This housing holds the output bearing of a robot's shoulder joint in line with its strain wave gear. Take the bearing's front face as zero and measure backward.

- Crossed roller bearing: 36 mm outside, 8 mm wide. A cap in front must clamp its outer ring, so the ring stands 0.15 mm proud of the housing.
- The cap has a 51 mm register that reaches back 1 mm.
- The flexing gear cup turns inside, 35.6 mm across, from 9.5 to 34 mm. It bulges by about 0.2 mm.
- Fixed gear ring: 50 mm outside, from 28 to 34 mm. The end shield behind it reaches forward over the ring to 32.8 mm and must not touch the housing.
- Six M3 tie screws on a 44 mm circle run through everything.
- The whole slides into a 54 mm bore.

In normal work the bearing sees about 5 N m of tilting. Grease inside. Yearly need: 300.

Bearing and gear ring must share one axis, so the part is a turned sleeve with both seats bored true to each other. I use 7075 because the walls beside the screws are thin.

The outside is 53.96 mm, a sliding fit in the link. The bearing pocket is 7.85 mm deep, which leaves the 8 mm ring 0.15 mm proud. Behind it stands a shoulder of 34 mm bore and 1 mm thickness. A tilt of 5 N m over the 28 mm roller circle is a couple of about 180 N; on half of that shoulder it makes some 3 MPa of shear. The tie screws load it far more, because part of their clamp force passes through the bearing's outer ring. About 1 kN dishes the 2 mm cap by the 0.15 mm, and from then on it rests on the housing's outer edge too. The screws stand 4 mm outside the ring and 3.5 mm inside that edge, so the ring bears about half. At 2 N m each, the six 12.9 screws pull 20 kN and press on the shoulder with up to 10 kN: about 90 MPa of shear round its 36 mm root and, with a lever of 0.7 mm, some 370 MPa of bending. 7075-T6 yields at about 500 MPa, so the shoulder holds, but with little to spare. Tighten the tie screws to 2 N m, no more and no less: their friction alone keeps the gear ring from turning. At a friction of 0.1 and a radius of 22 mm, 20 kN hold 44 N m, against the joint's peak of 28 N m; 1 N m a screw would hold only 22 N m.

Past the shoulder the bore opens to 36.6 mm, so the cup has 0.5 mm all round. The tie screw holes, 3.4 mm wide, then have 2 mm of metal on the inside.

The gear ring's seat is 50 mm wide and 4.5 mm deep. The ring stands 1.5 mm out of it and centres the end shield too. A gap of 0.3 mm remains between housing and shield, so the screws clamp the ring.

CAD program (CadQuery, mm):

```python
"""Long gear housing. Its z runs back from the joint's output face; the bearing's front face, the brief's zero, is at z = 6.3."""

import cadquery as cq

EDGE = 0.3  # lead-in chamfer
SLIP = 0.04  # play of a spigot, off the shaft
NIP = 0.15  # each ring of a crossed roller bearing stands proud of its seat by more than its width tolerance, so that cap and clamp ring clamp it
CLEAR = {1.6: 1.8, 2: 2.2, 2.5: 2.7, 3: 3.4}
CAP_Z, CAP_T = 4.3, 2
OUTPUT_Z = CAP_Z + CAP_T  # front of the crossed roller bearing
CLAMP_T = 1.5
TIE_SCREWS = 6
SHIELD_SKIRT = 1.2


class LONG:  # lifts the whole arm
    d = 54  # outside
    bearing_d = 36  # crossed roller bearing
    bearing_w = 8
    spline_d = 50  # circular spline
    spline_w = 6
    pitch_d = 35.6  # flexspline
    cup_l = 24.5
    tie = 3  # tie screws
    tie_pcd = 44

    cup_z = OUTPUT_Z + bearing_w + CLAMP_T
    shield_z = cup_z + cup_l
    spline_z = shield_z - spline_w


def half_section(*corners):
    """Sketch to revolve about z, from corners (diameter, z) or (diameter, z, chamfer)."""
    spots, points = [cq.Vector(c[0] / 2, c[1]) for c in corners], []
    for k, corner in enumerate(corners):
        neighbours = (spots[k - 1], spots[(k + 1) % len(spots)])
        points += [spots[k] + (n - spots[k]).normalized() * corner[2] for n in neighbours] if len(corner) > 2 else [spots[k]]
    return cq.Workplane("XZ").polyline(points).close()


m = LONG

front, seat, end = OUTPUT_Z + NIP, OUTPUT_Z + m.bearing_w, m.shield_z - SHIELD_SKIRT - 0.3
shoulder, room = m.bearing_d - 2, m.pitch_d + 1
cup_room = [(shoulder, seat + 1), (room, seat + 1)] if room > shoulder else []
housing = (
    half_section((m.bearing_d, front, EDGE), (m.bearing_d, seat), (shoulder, seat), *cup_room, (room, m.spline_z), (m.spline_d, m.spline_z), (m.spline_d, end, EDGE),
                 (m.d - SLIP, end, EDGE), (m.d - SLIP, OUTPUT_Z + 1.2), (m.d - 3 - SLIP, OUTPUT_Z + 1.2), (m.d - 3 - SLIP, front, EDGE))
    .revolve(360, (0, 0), (0, 1))
    .copyWorkplane(cq.Workplane("XY"))
    .polarArray(m.tie_pcd / 2, 0, 360, TIE_SCREWS)
    .circle(CLEAR[m.tie] / 2)
    .cutBlind(end)
)

result = housing
```
